A laminated rotor core has to be fixed to a ceramic shaft that would crack if the core were forced straight on, and the joint must carry 0.4 N m in water at up to 110 °C. With the rotor's front face as zero, the core lies from 6 to 46 mm with a 15.00 mm bore; the shaft measures 12.6 mm from 0.4 to 5 mm and 12.3 mm from 6 to 52 mm; sealing discs 0.5 mm thick with 14.95 mm holes end at 0 and 52 mm and must be joined to this part watertight. A fixed ceramic bearing face at 54.2 mm stops the rotor's backward drift, which should be 0.3 to 1 mm, and 100,000 rotors are built yearly.

The sleeve must be watertight at the discs, so it is stainless 304, which welds and does not rust. It is turned and reamed from tube in one chucking, which keeps the bores true to the outside.

Within the core the outside is 15.05 mm, a 0.05 mm press fit. Both ends drop to 14.9 mm, so they slide through the core and take the discs freely.

Inside, the bore is 12.56 mm for 47 mm, then 12.26 mm for the last 6.5 mm. Each grips its shaft seat by 0.04 mm over about 5 mm. Between these two grips the bore stands 0.13 mm clear all round, so the core's press fit does not squeeze the ceramic there.

The sleeve is 53.5 mm long. Its nose stands 1.5 mm beyond the rear disc and meets the bearing first, with 0.7 mm of float.

The model, in CadQuery:

```python
"""Rotor sleeve. Its ends pass freely through the core and grip the shaft's seats; within the core it stands clear of the shaft."""

import cadquery as cq

STACK_X = 50.5
STACK_L = 40
DISC_T = 0.5
RING_L = 5.5
SLEEVE_D, SLEEVE_GRIP, SLEEVE_END_D, SLEEVE_NOSE, SLEEVE_LAND = 15, 0.05, 14.9, 1.5, 6.5
HOT_GRIP = 0.04
FRONT_SEAT_D, REAR_SEAT_D = 12.6, 12.3  # the rotor's seats stand above the journals
SLEEVE_X = STACK_X - RING_L - DISC_T
CLAD_L = STACK_L + 2 * (STACK_X - SLEEVE_X)


def turned(points):
    """An outline of (r, z), revolved about z."""
    return cq.Workplane("XZ").polyline(points).close().revolve(360, (0, 0), (0, 1))


SLEEVE_L, CORE_AT = CLAD_L + SLEEVE_NOSE, STACK_X - SLEEVE_X
SLEEVE_LINE = [(SLEEVE_END_D / 2, 0), (SLEEVE_END_D / 2, CORE_AT - 0.5), ((SLEEVE_D + SLEEVE_GRIP) / 2, CORE_AT), ((SLEEVE_D + SLEEVE_GRIP) / 2, CORE_AT + STACK_L - 0.5),
               (SLEEVE_END_D / 2, CORE_AT + STACK_L), (SLEEVE_END_D / 2, SLEEVE_L)]

sleeve = (
    turned([(0, 0), *SLEEVE_LINE, (0, SLEEVE_L)])
    .faces("<Z")
    .workplane(origin=(0, 0, 0))
    .cboreHole(REAR_SEAT_D - HOT_GRIP, FRONT_SEAT_D - HOT_GRIP, SLEEVE_L - SLEEVE_LAND)
)

result = sleeve
```
